- Closes the underside of a low indoor robot and carries its upper shell. 3,000 a year.
- Datum: floor, midway between the wheels; x across, y forward, mm.
- Upper shell: joint 75 high, outline 381 x 492 with 125 corner radii and ends bowed to 290. Eight M4 screws from above at (±179, ±69) and (±129, ±201.5).
- Chassis plate: underside 61 high, four M4 screws from above at (±112, ±182).
- Wheels: 76 diameter, x = 162 to 186 each side, on 36 diameter bearing noses that move up and down by about 1.
- Castors: swing within 72 circles at (0, 178) and (0, -166).
- Camera: lens tip at (0, 0), 34 high; needs a sealed 42 diameter window and an 85 view on the floor.
- Charging opening: 82 x 42, at the rear, centred 65 high.
- The 12 kg robot, with up to 5 kg on its tray, is lifted by this shell: 170 N into the plate. Knocks on the sides; -10 to 55 °C.

One moulding can hold the skin, wheel wells, screw towers and camera funnel, and the volume carries a mould. PC-ABS takes knocks and the temperature range. The skin is 2.5 mm with 2° of draft, and its belly is 9 mm above the floor.

Twelve towers take heat-set inserts. They are cored from below, which leaves walls of about 2 mm and avoids sink marks. Webs tie them to the outer wall, and the four under the plate pass a knock or a lift straight to it.

The funnel's neck is 43 mm wide and halfway between lens and floor, so the view at the floor is 86 mm. The window is glued under a ledge at its top, with a raised gasket seat above. Notches in the wells leave about 3 mm round the bearing noses, and 2 mm under them when they drop. A thin lip along part of the joint locates the upper shell.

The part in FreeCAD (millimetres):

```python
"""Lower shell."""

import math
import FreeCAD as App
import Part
from FreeCAD import Vector

WIDTH, LENGTH = 381, 492
CORNER_R, END_R = 125, 290  # plan: straight sides, round corners, bowed ends
BELLY_Z = 9
SEAM_Z = 75
WALL, DRAFT = 2.5, 2
BELLY_R = 8
ARCH_EDGE_R = 3
SEAM_GAP = 0.6
LIP_H = 2.4
LIP_T = 1.1
FLUTE_W = 12
FLUTE_IN = 11.5
FLUTE_Y, FLUTE_ANGLE = 69, 56
ARCH_W, ARCH_Z, ARCH_R = 88, 84, 26
WELL_X = 158  # inner wall of the wheel well
NOSE_ROOM = 3  # round each wheel's bearing nose, which rises and falls by about 1
PORT_W, PORT_H, PORT_Z = 82, 42, 65
RIB_T = 1.4
TOWER_D, TOWER_WEB_T = 10, 2.2  # hollow towers, tied to the wall by webs
INSERT_HOLE_D = 5.6
INSERT_L = 8
INSERT_FLANGE_D = 7.1
INSERT_FLANGE = 0.8
TOWER_X = 112
TOWER_Y = 182
PLATE_Z = 61
TYRE_D = 76
AXLE_Z = TYRE_D / 2
NOSE_D = 36
CASTOR_Y, REAR_CASTOR_Y, CASTOR_HOLE_D = 178, -166, 82
CAMERA = (40, 44, 22)
LENS_L, LENS_GAP = 5, 2.5  # a wider gap would bring the ring light's reflection into view
WINDOW_D = 42
WINDOW_HOLE_D = 34
WINDOW_Z = PLATE_Z - CAMERA[2] - LENS_L - LENS_GAP
SHROUD_MOUTH_D, SHROUD_NECK_Z, SHROUD_T = 66, 17, 2  # the camera sees a circle of 86 on the floor
POST_RS, POST_ANGLE, POST_GAP = (22.6, 28), 48, 1  # when the belly is pushed up, four posts meet the camera's body with the window still 1.5 off the lens
GASKET_D = 44
GASKET_SEAT = 2


def tan(degrees):
    return math.tan(math.radians(degrees))


def polar(radius, degrees, about=(0, 0)):
    return about[0] + radius * math.cos(math.radians(degrees)), about[1] + radius * math.sin(math.radians(degrees))


def corners(x, y):
    return [(sx * x, sy * y) for sy in (1, -1) for sx in (1, -1)]


def corner_centre(half_w, half_l, corner_r, end_r):
    x = half_w - corner_r
    return x, half_l - end_r + math.sqrt((end_r - corner_r) ** 2 - x**2)


def plan(z, inset=0.0):
    """The shell's plan at height z: two straight sides, four corners, two bowed ends."""
    half_w, half_l, corner_r, end_r = (size - inset for size in (WIDTH / 2, LENGTH / 2, CORNER_R, END_R))
    centre = corner_centre(half_w, half_l, corner_r, end_r)
    turn = math.degrees(math.acos(centre[0] / (end_r - corner_r)))
    arc = [polar(corner_r, turn * k / 2, centre) for k in range(3)]
    edges = []
    for s in (1, -1):
        right = [Vector(s * x, s * y, z) for x, y in arc]
        left = [Vector(-s * x, s * y, z) for x, y in arc[::-1]]
        edges += [Part.LineSegment(Vector(s * half_w, -s * centre[1], z), right[0]).toShape(),
                  Part.Arc(*right).toShape(),
                  Part.Arc(right[2], Vector(0, s * half_l, z), left[0]).toShape(),
                  Part.Arc(*left).toShape()]
    return Part.Wire(edges)


def straight_plan(z, height, inset):
    """A solid with upright sides on the shell's plan."""
    return Part.Face(plan(z, inset)).extrude(Vector(0, 0, height))


def drafted_plan(z, height, inset=0.0):
    """A solid that narrows from the shell's plan at height z; a negative height hangs down."""
    return Part.makeLoft([plan(z, inset), plan(z + height, inset + abs(height) * tan(DRAFT))], True, True)


def rounded_rectangle(x, width, length, radius, z):
    """A rectangle with round corners, centred on (x, 0) at height z."""
    arcs = []
    for k, (sx, sy) in enumerate(((1, 1), (-1, 1), (-1, -1), (1, -1))):
        centre = (x + sx * (width / 2 - radius), sy * (length / 2 - radius))
        arcs.append([Vector(*polar(radius, 90 * k + 45 * j, centre), z) for j in range(3)])
    edges = []
    for k in range(4):
        edges += [Part.Arc(*arcs[k]).toShape(), Part.LineSegment(arcs[k][2], arcs[(k + 1) % 4][0]).toShape()]
    return Part.Wire(edges)


def centred_box(length, width, height, centre, angle=0):
    box = Part.makeBox(length, width, height, Vector(-length / 2, -width / 2, -height / 2))
    box.Placement = App.Placement(centre, App.Rotation(Vector(0, 0, 1), angle))
    return box


def flute_places():
    """x, y and outward direction of the eight screws that join the shells."""
    corner = polar(CORNER_R - FLUTE_IN, FLUTE_ANGLE, corner_centre(WIDTH / 2, LENGTH / 2, CORNER_R, END_R))
    quarter = [(WIDTH / 2 - FLUTE_IN, FLUTE_Y, 0), (*corner, FLUTE_ANGLE)]
    return [(sx * x, sy * y, sy * (a if sx > 0 else 180 - a)) for sx, sy in corners(1, 1) for x, y, a in quarter]


FLUTES = flute_places()
TOWERS = corners(TOWER_X, TOWER_Y)


def rib(a, b, z, height, root=RIB_T, draft=0.6):
    """A drafted rib from a to b, rooted at z; a negative height hangs down."""
    run = Vector(*b) - Vector(*a)
    across = Vector(-run.y, run.x, 0).normalize()
    tip = root - 2 * abs(height) * tan(draft)
    section = [Vector(*a, z + h) + across * w for w, h in ((-root / 2, 0), (root / 2, 0), (tip / 2, height), (-tip / 2, height))]
    return Part.Face(Part.makePolygon(section + section[:1])).extrude(run)


def port_form():
    """The opening of the charging port; its sides lean away from the seam."""
    side = [(PORT_W / 2 + 1 - abs(z - SEAM_Z) * tan(3), z) for z in (PORT_Z - PORT_H / 2, SEAM_Z, PORT_Z + PORT_H / 2)]
    points = [Vector(x, 12 - LENGTH / 2, z) for x, z in side + [(-x, z) for x, z in side[::-1]]]
    form = Part.Face(Part.makePolygon(points + points[:1])).extrude(Vector(0, -20, 0))
    return form.makeFillet(2, [e for e in form.Edges if e.BoundBox.YLength > 19 and abs(e.CenterOfMass.z - SEAM_Z) > 1])


def nose_notch():
    """The notch in a wheel well's wall, into which the wheel's bearing nose drops."""
    x, z = WELL_X - 8, AXLE_Z - NOSE_D / 2 - NOSE_ROOM
    top = (NOSE_D + 10) / 2
    bottom = top - 60 * tan(3)
    points = [Vector(x, -bottom, z), Vector(x, bottom, z), Vector(x, top, z + 60), Vector(x, -top, z + 60)]
    notch = Part.Face(Part.makePolygon(points + points[:1])).extrude(Vector(12, 0, 0))
    return notch.makeFillet(NOSE_D / 2, [e for e in notch.Edges if e.BoundBox.XLength > 11 and e.CenterOfMass.z < z + 1])


def lower_form(inset):
    """The lower shell as a solid, inset from its skin, less the two wheel wells."""
    form = drafted_plan(SEAM_Z, BELLY_Z + inset - SEAM_Z, inset)
    form = form.makeFillet(BELLY_R - inset, [e for e in form.Edges if e.CenterOfMass.z < BELLY_Z + inset + 0.1])
    wells = []
    for x in (WELL_X + 29, -WELL_X - 29):
        sections = []
        for z in (0, SEAM_Z + 1):
            grow = inset - z * tan(1)
            sections.append(rounded_rectangle(x, 60 + 2 * grow, ARCH_W + 1 + 2 * grow, 4 + grow, z))
        wells.append(Part.makeLoft(sections, True, True))
    return form.cut(wells)


def tower_tops():
    return [(x, y, SEAM_Z + SEAM_GAP) for x, y, _ in FLUTES] + [(x, y, PLATE_Z) for x, y in TOWERS]


def tower_hollows():
    """The towers are cored from below, up to the holes for their inserts."""
    return [Part.makeCone(3.7, 3.1, top - INSERT_L - 1 - BELLY_Z, Vector(x, y, BELLY_Z - 1)) for x, y, top in tower_tops()]


def wheel_haunches():
    """The round corners of the wheel arches, just under the seam."""
    x, height = WELL_X - 1.5, SEAM_Z - ARCH_Z + ARCH_R
    block = Part.makeBox(40, ARCH_W + 1, height, Vector(x, -(ARCH_W + 1) / 2, SEAM_Z - height))
    arch = Part.makeBox(40, ARCH_W, 2 * ARCH_Z, Vector(x, -ARCH_W / 2, -ARCH_Z))
    arch = arch.makeFillet(ARCH_R, [e for e in arch.Edges if e.BoundBox.XLength > 39])
    right = block.cut(arch)
    left = right.mirror(Vector(0, 0, 0), Vector(1, 0, 0))
    bounds = drafted_plan(SEAM_Z, -SEAM_Z)
    return right.common(bounds).Solids + left.common(bounds).Solids


def lower_skin():
    """The lower shell as a solid, with the edges of its wheel arches blended."""
    form = lower_form(0).multiFuse(wheel_haunches()).removeSplitter()
    arch_edges = []
    for e in form.Edges:
        c = e.CenterOfMass
        if c.z < SEAM_Z - 1 and abs(c.x) > WIDTH / 2 - BELLY_R and abs(c.y) < ARCH_W / 2 + 1:
            arch_edges.append(e)
    return form.makeFillet(ARCH_EDGE_R, arch_edges)


def shroud_form(wall):
    """The funnel in the belly through which the camera looks; with a wall, its shape inside the shell."""
    neck = WINDOW_D / 2 + 0.3 + wall
    points = [Vector(x, 0, z) for x, z in (
        (0, BELLY_Z), (SHROUD_MOUTH_D / 2 + 2 * wall, BELLY_Z), (neck + 0.3, SHROUD_NECK_Z + 0.6 * wall),
        (neck, WINDOW_Z + wall), (0, WINDOW_Z + wall))]
    form = Part.Face(Part.makePolygon(points + points[:1])).revolve(Vector(0, 0, 0), Vector(0, 0, 1), 360)
    return form.rotated(Vector(0, 0, 0), Vector(0, 0, 1), POST_ANGLE)  # the seam of its faces lies in a post


def make_lower_shell():
    floor = BELLY_Z + WALL

    inside = []
    for x, y, top in tower_tops():
        inside.append(Part.makeCone(TOWER_D / 2 + 0.8, TOWER_D / 2, top - BELLY_Z, Vector(x, y, BELLY_Z)))
    for x, y, a in FLUTES:
        inside.append(rib((x, y), polar(FLUTE_IN, a, (x, y)), BELLY_Z, SEAM_Z - BELLY_Z - 12, root=TOWER_WEB_T))
    for x, y in TOWERS:  # a knock goes from the wall through these webs to the chassis
        for end in ((1.6 * x, y), (x, 1.3 * y)):
            inside.append(rib((x, y), end, BELLY_Z, PLATE_Z - BELLY_Z - 1, root=TOWER_WEB_T))
    for s in (1, -1):
        inside.append(rib((-WELL_X, s * 37), (WELL_X, s * 37), floor - 0.5, 9))
        inside.append(rib((-WIDTH / 2, s * 105), (WIDTH / 2, s * 105), floor - 0.5, 4.5))
        inside.append(rib((s * TOWER_X, -TOWER_Y), (s * TOWER_X, TOWER_Y), floor - 0.5, 3))
        for a in (POST_ANGLE, 180 - POST_ANGLE):  # posts under the camera's corners
            inside.append(rib(*(polar(r, s * a) for r in POST_RS), BELLY_Z, PLATE_Z - CAMERA[2] - POST_GAP - BELLY_Z, root=TOWER_WEB_T))
    inside = inside[0].multiFuse(inside[1:]).removeSplitter()

    bounds = lower_form(WALL / 2).fuse(straight_plan(SEAM_Z - 1, 4, WALL))

    lip = drafted_plan(SEAM_Z, LIP_H, WALL - LIP_T).cut(straight_plan(SEAM_Z, LIP_H, WALL))
    gaps = [centred_box(40, FLUTE_W + 2 * WALL + 3, 10, Vector(x, y, SEAM_Z), a) for x, y, a in FLUTES]
    gaps.append(centred_box(WIDTH, 2 * FLUTE_Y, 10, Vector(0, 0, SEAM_Z)))
    gaps.append(centred_box(PORT_W + 12, 40, 10, Vector(0, -LENGTH / 2, SEAM_Z)))
    for gap in gaps:
        lip = lip.cut(gap)

    shell = lower_skin().cut(lower_form(WALL))
    shell = shell.multiFuse(inside.common(bounds).Solids).removeSplitter()
    shell = shell.multiFuse(lip.Solids + [shroud_form(SHROUD_T)]).removeSplitter()
    shell = shell.cut(tower_hollows() + [shroud_form(0)])
    for radius, depth in ((INSERT_HOLE_D / 2, INSERT_L + 3), (INSERT_FLANGE_D / 2 + 0.05, INSERT_FLANGE)):
        shell = shell.cut([Part.makeCylinder(radius, depth, Vector(x, y, top - depth)) for x, y, top in tower_tops()])
    shell = shell.cut(port_form())
    notch = nose_notch()
    shell = shell.cut([notch, notch.mirror(Vector(0, 0, 0), Vector(1, 0, 0))])
    for y in (CASTOR_Y, REAR_CASTOR_Y):
        shell = shell.cut(Part.makeCone(CASTOR_HOLE_D / 2, CASTOR_HOLE_D / 2 + 0.2, WALL + 2, Vector(0, y, BELLY_Z - 1)))
    # the gasket's seat
    shell = shell.fuse(Part.makeCone(GASKET_D / 2 + 0.5, GASKET_D / 2 + 0.4, GASKET_SEAT, Vector(0, 0, WINDOW_Z + SHROUD_T)))
    # the window is glued under this ledge
    shell = shell.cut(Part.makeCone(WINDOW_HOLE_D / 2, WINDOW_HOLE_D / 2 + 0.1, SHROUD_T + GASKET_SEAT, Vector(0, 0, WINDOW_Z)))
    return shell.removeSplitter()


result = make_lower_shell()
Part.show(result)
```
